On top of a vehicle's mast sits a small box for cameras and radios. It needs a removable cover, front and rear, that also holds the camera. The datum is the top of the box's floor, on the centreline.

- Floor: 112 mm wide, 3 mm thick.
- Corner posts: 14 mm square, centred 49 mm to each side, 80 mm high, with M4 threads at heights of 12 and 62 mm.
- Lid: closes the box at 80 mm.
- Side covers: 1.9 mm thick, lying outside the 112 mm width; their edges should be hidden.
- Camera: its lens, 14 mm across, stands 5 mm out of the body at a height of 48 mm. Four M3 threads lie 19 mm to the side and 13 mm above and below it.

A person may push on the cover with 200 N. Rain is kept out by sealant. Two per vehicle make 240 a year.

The 200 N push sets the thickness. Between posts 98 mm apart it bends the sheet with 4.9 Nm. Across the lens hole 68.5 mm of width remains: 1.9 mm steel bears 119 MPa there, while 1.2 mm would reach about 295 and stay bent.

S235 sheet, laser-cut flat, needs no folds, because posts, floor and lid already give the box its shape. The cover is 115.8 mm wide, so it hides the edges of both side covers. It runs from the floor's underside to the lid, 83 mm, which covers the floor's edge and leaves one seam to seal at each end.

The lens passes through a 14.5 mm hole and stands 3.1 mm proud. The camera hangs on the cover itself by four 3.4 mm holes, so camera and cover come off together. Four 4.5 mm holes take the M4 screws. The corners have a 2 mm radius.

CAD program (CadQuery, mm):

```python
"""Head face, drawn lying flat: y is the height above the top of the box's floor, and z points out of the box."""

import cadquery as cq


def corners(x, y):
    return [(i * x, j * y) for i in (-1, 1) for j in (-1, 1)]


SIDES = (-1, 1)
SHEET = 1.9
STOUT = 3.04
CLEAR = {3: 3.4, 4: 4.5, 5: 5.5, 6: 6.6, 8: 9, 10: 11, 12: 13, 16: 17, 20: 21}
HEAD, HEAD_H, POST = 112, 80, 14
POST_AT = (HEAD - POST) / 2
FACE_SCREW_Z = (12, 62)
LENS_Z, LENS_D, CAMERA_HOLES = 48, 14, corners(19, 13)

result = (
    cq.Workplane("XY")
    .center(0, (HEAD_H - STOUT) / 2)
    .rect(HEAD + 2 * SHEET, HEAD_H + STOUT)
    .extrude(SHEET)
    .edges("|Z")
    .fillet(2)
    .faces(">Z")
    .workplane(origin=(0, 0, 0))
    .pushPoints([(s * POST_AT, z) for s in SIDES for z in FACE_SCREW_Z])
    .hole(CLEAR[4])
    .faces(">Z")
    .workplane(origin=(0, LENS_Z, 0))
    .hole(LENS_D + 0.5)
    .faces(">Z")
    .workplane(origin=(0, LENS_Z, 0))
    .pushPoints(CAMERA_HOLES)
    .hole(CLEAR[3])
)
```
